Design the arm that reaches from a clamp's rod to the workpiece. The rod pulls it down onto the work and, on release, swings it aside by 90 degrees in about 0.2 s, so inertia matters.

Use the rod's axis and the outer face of the clamp's front plate as datums, rod drawn in. The rod ends 20.5 mm above the plate in a 1:6 cone, 8.74 mm across at its end and widening to 11.95 mm near the plate. An M6 screw in the rod's end, with a 14 mm washer, draws the arm on. Three screw heads, 8.5 mm across and 15.6 mm off the axis, stand 7.6 mm above the plate.

The tip presses on the work 128 mm out, with up to 201 N at every cycle for a million cycles. A fixed stop lies beside the arm, 6 to 13.5 mm out, and needs a flat flank 8 mm off the axis. Coolant is present. Annual quantity: 1,200.

Bending at the root governs: 201 N × 111.5 mm = 22 N m where the bar leaves the hub. A section 16 mm wide and 9.5 mm thick holds this to about 95 MPa in 6061-T6. Steel would be stronger but nearly three times as heavy to swing. The 16 mm width also puts the flank 8 mm off the axis, where the stop needs it.

The hub is 17 mm across and 20 mm long, which gives the cone a long grip and leaves 2 mm above the plate. It joins the clamping face in an 8 mm fillet. Stress there is an estimated 140 MPa, close to the alloy's limit for pulsing load, so it needs an endurance test.

The arm is milled from flat bar, hub and cone first, then turned over. Its end is tapered, where bending is low, to save inertia. Two staggered scallops of 12.5 mm radius lie at 91 and 104 mm. Long edges are rounded by 2 mm.

The part in FreeCAD (millimetres):

```python
"""Arm. Z lies on the rod's axis: it starts at the arm's outer face, 22 mm above the front plate, and points down toward the plate."""

import math

import FreeCAD as App
import Part
from FreeCAD import Vector

EDGE = 0.3  # broken edges
ARM_L, ARM_H, ARM_T = 133, 16, 9.5
ARM_EDGE_R = 2
SCALLOP_R, SCALLOP_DEPTH = 12.5, 4.2
LOWER_SCALLOP_AT, UPPER_SCALLOP_AT = 91, 104
UPPER_SCALLOP = (UPPER_SCALLOP_AT, ARM_H / 2 - SCALLOP_DEPTH + SCALLOP_R)
TAPER_FROM, TAPER_TO, TAPER_H = 98, 126, 11.3
TIP_H = 12.3
ARM_BLEND_R, TIP_R = 8, 2.5
ROOT_D, HUB_D, HUB_L, HUB_FILLET = 18, 17, 20, 8  # the hub is measured from the arm's outer face; its wide fillet carries the clamping moment
RUN_OUT_AT, RUN_OUT_R = 20, 2  # the clamping face's rounded edges run out before the hub
CONE_RATIO = 6
CONE_MOUTH_D = 11.8
CONE_SMALL_D = CONE_MOUTH_D - HUB_L / CONE_RATIO


def rims(part, d, *heights):
    """The circular edges of one diameter about Z at these heights."""
    circles = [e for e in part.Edges if isinstance(e.Curve, Part.Circle)]
    return [e for e in circles if abs(2 * e.Curve.Radius - d) < 1e-4 and any((e.Curve.Center - Vector(0, 0, z)).Length < 1e-4 for z in heights)]


def line(start, end):
    return Part.LineSegment(start, end).toShape()


def arc(start, end, center):
    """The shorter arc between two points about a centre."""
    radius = (start - center).Length
    toward = ((start + end) * 0.5 - center).normalize()
    return Part.Arc(start, center + toward * radius, end).toShape()


def corner(before, point, after, radius):
    """Start, end and centre of the arc that rounds the corner of two lines."""
    u = (before - point).normalize()
    v = (after - point).normalize()
    half = u.getAngle(v) / 2
    reach = radius / math.tan(half)
    return point + u * reach, point + v * reach, point + (u + v).normalize() * (radius / math.sin(half))


def blend(center, radius, point, along, normal):
    """Point on the circle, point on the line and centre of the arc that blends a circle into a line."""
    reach = radius + ARM_BLEND_R
    rise = ARM_BLEND_R - (center - point).dot(normal)
    middle = center + normal * rise + along * math.sqrt(reach**2 - rise**2)
    return center + (middle - center) * (radius / reach), middle - normal * ARM_BLEND_R, middle


def arm_outline():
    """The arm along +X from the rod: a round root, the lower scallop and the tapered tip."""
    top = ARM_H / 2
    taper_from = Vector(TAPER_FROM, -top, 0)
    taper_to = Vector(TAPER_TO, top - TAPER_H, 0)
    tip_low = Vector(ARM_L, top - TIP_H, 0)
    tip_high = Vector(ARM_L, top, 0)
    scallop = Vector(LOWER_SCALLOP_AT, SCALLOP_DEPTH - top - SCALLOP_R, 0)
    taper = (taper_to - taper_from).normalize()

    r1, r2, rc = blend(Vector(0, 0, 0), ROOT_D / 2, Vector(0, top, 0), Vector(1, 0, 0), Vector(0, 1, 0))
    q1, q2, qc = [Vector(p.x, -p.y, 0) for p in (r1, r2, rc)]
    a1, a2, ac = blend(scallop, SCALLOP_R, taper_from, Vector(-1, 0, 0), Vector(0, 1, 0))
    b1, b2, bc = blend(scallop, SCALLOP_R, taper_from, taper, Vector(-taper.y, taper.x, 0))
    c1, c2, cc = corner(taper_from, taper_to, tip_low, ARM_BLEND_R)
    d1, d2, dc = corner(taper_to, tip_low, tip_high, TIP_R)
    e1, e2, ec = corner(tip_low, tip_high, Vector(0, top, 0), TIP_R)

    return Part.Face(Part.Wire([
        Part.Arc(r1, Vector(-ROOT_D / 2, 0, 0), q1).toShape(),
        arc(q1, q2, qc),
        line(q2, a2),
        arc(a2, a1, ac),
        arc(a1, b1, scallop),
        arc(b1, b2, bc),
        line(b2, c1),
        arc(c1, c2, cc),
        line(c2, d1),
        arc(d1, d2, dc),
        line(d2, e1),
        arc(e1, e2, ec),
        line(e2, r2),
        arc(r2, r1, rc),
    ]))


outline = arm_outline()
arm = outline.extrude(Vector(0, 0, ARM_T))
face_edges = [e for e in arm.Edges if abs(e.Vertexes[0].Z - e.Vertexes[-1].Z) < 1e-6]
arm = arm.makeFillet(ARM_EDGE_R, face_edges)

root = outline.extrude(Vector(0, 0, HUB_L - ARM_T / 2)).translated(Vector(0, 0, ARM_T / 2))
root = root.common(Part.makeBox(ROOT_D + RUN_OUT_AT, 2 * ROOT_D, 2 * HUB_L, Vector(-ROOT_D, -ROOT_D, 0)))
arm = arm.fuse(root).removeSplitter()

# the space around the hub
hub_r = HUB_D / 2
h1 = Vector(hub_r, 0, ARM_T + HUB_L)
h2 = Vector(hub_r, 0, ARM_T + HUB_FILLET)
h3 = Vector(hub_r + HUB_FILLET, 0, ARM_T)
h4 = Vector(2 * RUN_OUT_AT, 0, ARM_T)
h5 = Vector(2 * RUN_OUT_AT, 0, ARM_T + HUB_L)
around_hub = Part.Face(Part.Wire([
    line(h1, h2),
    arc(h2, h3, Vector(hub_r + HUB_FILLET, 0, ARM_T + HUB_FILLET)),
    line(h3, h4),
    line(h4, h5),
    line(h5, h1),
]))
arm = arm.cut(around_hub.revolve(Vector(0, 0, 0), Vector(0, 0, 1), 360))

# the run-outs curve outward on the hub's side of RUN_OUT_AT
low = ARM_T - ARM_EDGE_R
p1 = Vector(0, 0, low)
p2 = Vector(0, RUN_OUT_R, low)
p3 = Vector(0, RUN_OUT_R + ARM_EDGE_R, ARM_T)
p4 = Vector(0, 0, ARM_T)
profile = Part.Face(Part.Wire([
    line(p1, p2),
    arc(p2, p3, Vector(0, RUN_OUT_R + ARM_EDGE_R, low)),
    line(p3, p4),
    line(p4, p1),
]))
rounding = profile.revolve(Vector(0, 0, 0), Vector(0, 0, 1), 180)
for side in (1, -1):
    arm = arm.cut(rounding.translated(Vector(RUN_OUT_AT, side * (ARM_H / 2 + RUN_OUT_R), 0)))

arm = arm.cut(Part.makeCylinder(SCALLOP_R, 3 * ARM_T, Vector(*UPPER_SCALLOP, -ARM_T)))
arm = arm.cut(Part.makeCone(CONE_SMALL_D / 2, CONE_MOUTH_D / 2, HUB_L))
arm = arm.removeSplitter()
arm = arm.makeChamfer(EDGE, rims(arm, CONE_MOUTH_D, HUB_L) + rims(arm, HUB_D, HUB_L) + rims(arm, CONE_SMALL_D, 0))

result = arm
Part.show(result)
```
